This piece joins the two pressure tubes of an underwater claw arm and carries its screw drive. Measure from the front tube's end face, rearward positive.

- Front tube: 36 mm outside; seal bore 34.2 mm, 1.5 to 10.5 mm deep; M33.5 × 0.75 thread to 20 mm deep.
- Rear tube: starts at +6 mm; 35 mm outside; seal bore 33.2 mm and M32.5 × 0.75 at the same depths.
- Bearing pair, 22 mm outside, from −14 to 0; thrust 1,060 N either way. It goes in from the front on its screw, behind it a 15 mm locknut and a 14 mm coupling that reaches +33 mm.
- Screw guide: 21.9 mm pilot, 2 mm long, seated at −18 mm; two M2.5 screws on a 27 mm circle.
- Motor carrier: 24 mm bore from +24 mm, 14 mm deep; four radial M3 screws at +29.5 mm; torque 0.73 N m.
- Sea water outside at 17.6 bar, dry inside.
- 800 a year.

Everything here is round and must share one axis, so I turn it from 6061-T6 bar. The front spigot, collar and 22 mm bearing seat come from one chucking, which keeps the screw in line with the front tube.

Each spigot is 18 mm long: a seal land with two O-ring grooves, then the thread. The land is 0.1 mm under the tube's bore, and the grooves leave 1.2 mm for a 1.5 mm cord, 20 % squeeze.

The bearings stop against a shoulder at the datum, 3 mm thick. In front, a circlip in a 23 × 1.1 mm groove holds them. The groove's face is about 35 mm², so 1,060 N puts 30 MPa on it.

Behind the shoulder a 19.5 mm bore passes the locknut. I open it to 27 mm over 17 mm of length, which saves 13 g and leaves 1.9 mm under the rear O-ring grooves. The rear stub has a 17 mm bore, so its wall is about 3.4 mm for the M3 threads.

CAD program (build123d, mm):

```python
"""Joiner."""

from build123d import *

BREAK = 0.3  # small edges
LEAD_IN = 0.5  # end of the rear stub
TAP_PITCH = {2.5: 0.45, 3: 0.5, 4: 0.7, 6: 1}  # ISO metric coarse
FRONT_D = 36
REAR_D = 35
THREAD_UNDER, LAND_UNDER = 2.5, 1.8  # thread and seal land are so much under the tube's diameter: the crests pass the land with 0.4 a side
TUBE_EDGE = 0.1
SPIGOT_LENGTH, SPIGOT_LAND, SPIGOT_PLAY = 18, 9, 0.1
RELIEF_WIDTH, RELIEF_DEPTH = 2, 0.75  # thread run-out
RING_GROOVES, RING_WIDTH, RING_ROOM = (2, 5.5), 2, 1.2  # from the shoulder; 20 % squeeze
PILOT_PLAY = 0.1
COLLAR_LENGTH, COLLAR_TAPER = 6, 2
BEARING_D = 22
BEARING_WIDTH = 7
BEARING_DEPTH = 4  # the first bearing lies so far inside the joiner
CIRCLIP_GROOVE_D = 23
CIRCLIP_GROOVE = 1.1
JOINER_BORE, STUB_BORE, JOINER_HOLLOW_D, JOINER_WEB = 19.5, 17, 27, 3
STUB_D, STUB_LENGTH = 24, 10
STUB_SCREWS = 4
STUB_SCREW_Z = 5.5
GUIDE_SCREW_CIRCLE = 27
GUIDE_TAP_DEPTH = 6.5
GUIDE_DRILL_DEPTH = 8.5
UP = (Align.CENTER, Align.CENTER, Align.MIN)


def half_section(corners):
    """Half of a turned section, from its corners as (diameter, z)."""
    with BuildSketch(Plane.XZ) as section:
        Polygon(*[(d / 2, z) for d, z in corners], align=None)
    return section.sketch


def shifted(corners, z, way=1):
    """Corners moved to z, and turned end for end if way is -1."""
    return [(d, z + way * along) for d, along in corners]


def spigot(tube_d):
    """Seal land and thread of a piece that screws into a tube, from its shoulder to its end."""
    land, thread = tube_d - LAND_UNDER - SPIGOT_PLAY, tube_d - THREAD_UNDER
    return [(land, 0), (land, SPIGOT_LAND), (thread, SPIGOT_LAND), (thread, SPIGOT_LENGTH - RELIEF_DEPTH), (thread - 2 * RELIEF_DEPTH, SPIGOT_LENGTH)]


def ring_root(tube_d):
    return tube_d - LAND_UNDER - 2 * RING_ROOM


def spigot_grooves(tube_d):
    """Its two O-ring grooves and the thread's run-out, as (root diameter, from, to)."""
    relief = tube_d - THREAD_UNDER - 2 * RELIEF_DEPTH
    return [(ring_root(tube_d), z, z + RING_WIDTH) for z in RING_GROOVES] + [(relief, SPIGOT_LAND, SPIGOT_LAND + RELIEF_WIDTH)]


def band(inner, outer, start, end):
    """The section of a groove or ring."""
    return half_section([(inner, start), (outer, start), (outer, end), (inner, end)])


STUB_Z = COLLAR_LENGTH + SPIGOT_LENGTH
JOINER_END = STUB_Z + STUB_LENGTH
JOINER_COLLAR = [(FRONT_D - 2 * TUBE_EDGE, 0), (FRONT_D, TUBE_EDGE), (FRONT_D, COLLAR_LENGTH - COLLAR_TAPER), (REAR_D, COLLAR_LENGTH)]
JOINER_STUB = [(STUB_D - PILOT_PLAY, STUB_Z), (STUB_D - PILOT_PLAY, JOINER_END - LEAD_IN), (STUB_D - PILOT_PLAY - 2 * LEAD_IN, JOINER_END)]
BEARING_SHOULDER = BEARING_DEPTH + 2 * BEARING_WIDTH - SPIGOT_LENGTH
JOINER_BORES = [(BEARING_D + 2 * BREAK, -SPIGOT_LENGTH), (BEARING_D, BREAK - SPIGOT_LENGTH), (BEARING_D, BEARING_SHOULDER), (JOINER_BORE, BEARING_SHOULDER),
                (JOINER_BORE, STUB_Z - JOINER_WEB), (STUB_BORE, STUB_Z - JOINER_WEB)]
JOINER_HOLLOW = (JOINER_HOLLOW_D, BEARING_SHOULDER + JOINER_WEB, STUB_Z - JOINER_WEB - 1)
CIRCLIP_Z = BEARING_DEPTH - SPIGOT_LENGTH - CIRCLIP_GROOVE
STUB_SCREW_ANGLES = [180 + k * 360 / STUB_SCREWS for k in range(STUB_SCREWS)]


def radial(z, radius):
    """Places round a turned piece, with z pointing outward."""
    return [Rot(0, 0, angle) * Location((radius, 0, z), (0, 90, 0)) for angle in STUB_SCREW_ANGLES]


with BuildPart() as joiner:
    revolve(half_section([*shifted(spigot(FRONT_D), 0, -1)[::-1], *JOINER_COLLAR, *shifted(spigot(REAR_D), COLLAR_LENGTH), *JOINER_STUB,
                          (STUB_BORE, JOINER_END), *JOINER_BORES[::-1]]), Axis.Z)
    for root, start, end in spigot_grooves(FRONT_D):
        revolve(band(root, FRONT_D, -end, -start), Axis.Z, mode=Mode.SUBTRACT)
    for root, start, end in spigot_grooves(REAR_D):
        revolve(band(root, FRONT_D, COLLAR_LENGTH + start, COLLAR_LENGTH + end), Axis.Z, mode=Mode.SUBTRACT)
    revolve(band(JOINER_BORE, CIRCLIP_GROOVE_D, CIRCLIP_Z, CIRCLIP_Z + CIRCLIP_GROOVE), Axis.Z, mode=Mode.SUBTRACT)
    revolve(band(STUB_BORE, *JOINER_HOLLOW), Axis.Z, mode=Mode.SUBTRACT)
    with Locations((0, 0, -SPIGOT_LENGTH)):
        with PolarLocations(GUIDE_SCREW_CIRCLE / 2, 2, 90):
            Cylinder(2.5 / 2, GUIDE_TAP_DEPTH, align=UP, mode=Mode.SUBTRACT)  # M2.5
            Cylinder((2.5 - TAP_PITCH[2.5]) / 2, GUIDE_DRILL_DEPTH, align=UP, mode=Mode.SUBTRACT)
    with Locations(*radial(STUB_Z + STUB_SCREW_Z, STUB_D / 2)):
        Hole(3 / 2, STUB_D / 4)  # M3

result = joiner.part
```
